A small motor is screwed through a 2.5 mm polycarbonate plate, which gets warm in use. Four M3 x 8 screws come from below, at (±9.5, 0) and (0, ±8) from the motor axis, and each clamps with 250 N. Their 5.7 mm heads alone would press too hard. Design a piece that spreads the load to 7 MPa or less.

The motor's threads are 5 mm deep. Four air holes of 6.5 mm pass the plate, 9 mm from the axis and at 45 degrees to the screws; keep them open. The plate also has an 8 mm centre hole. A tube ends 15 mm from the axis on the x line. There are four motors on each aircraft and 100 aircraft a year, so 400 pieces.

A bare head bears on about 17.5 mm², so 250 N makes 14 MPa. A full disc would spread that but cover the air holes. I make a cross instead, with an arm to each screw, 7.6 mm wide and trimmed round the air holes.

After the plate's own holes are taken off, about 200 mm² remains in contact. Four screws give 1,000 N, so the pressure is 5 MPa.

It is laser-cut from 1.5 mm 6061-T6, stiff enough to carry load away from the heads. The thickness also suits the screws: 8 - 2.5 - 1.5 leaves 4 mm in the motor's 5 mm threads. The long arm ends 13.3 mm from the axis, 1.7 mm short of the tube. There is a 6 mm hole in the middle.

CAD program (CadQuery, mm):

```python
"""Backing plate. A cross under the upper motor plate, between its vents."""

import math
import cadquery as cq

M3_HOLE = 3.2
MOTOR_SCREWS = [(9.5, 0), (0, 8), (-9.5, 0), (0, -8)]  # the 16 x 19 mm M3 pattern of 22 mm outrunners
VENT_R, VENT_D = 9, 6.5  # ways for air and phase leads
BACKING_T, BACKING_W, BACKING_HOLE = 1.5, 7.6, 6  # spreads the motor screws' load to 5 MPa on the warm plate


def turned(point, angle):
    """A point of the plan, turned about the origin."""
    c, s = math.cos(math.radians(angle)), math.sin(math.radians(angle))
    return point[0] * c - point[1] * s, point[0] * s + point[1] * c


VENTS = [turned((VENT_R, 0), 45 + 90 * k) for k in range(4)]

result = (
    cq.Workplane("XY")
    .slot2D(2 * MOTOR_SCREWS[0][0] + BACKING_W, BACKING_W)
    .extrude(BACKING_T)
    .union(
        cq.Workplane("XY")
        .slot2D(2 * MOTOR_SCREWS[1][1] + BACKING_W, BACKING_W, 90)
        .extrude(BACKING_T)
    )
    .cut(cq.Workplane("XY").pushPoints(VENTS).circle(VENT_D / 2).extrude(BACKING_T))
    .faces(">Z")
    .workplane(origin=(0, 0, 0))
    .hole(BACKING_HOLE)
    .pushPoints(MOTOR_SCREWS)
    .hole(M3_HOLE)
)
```
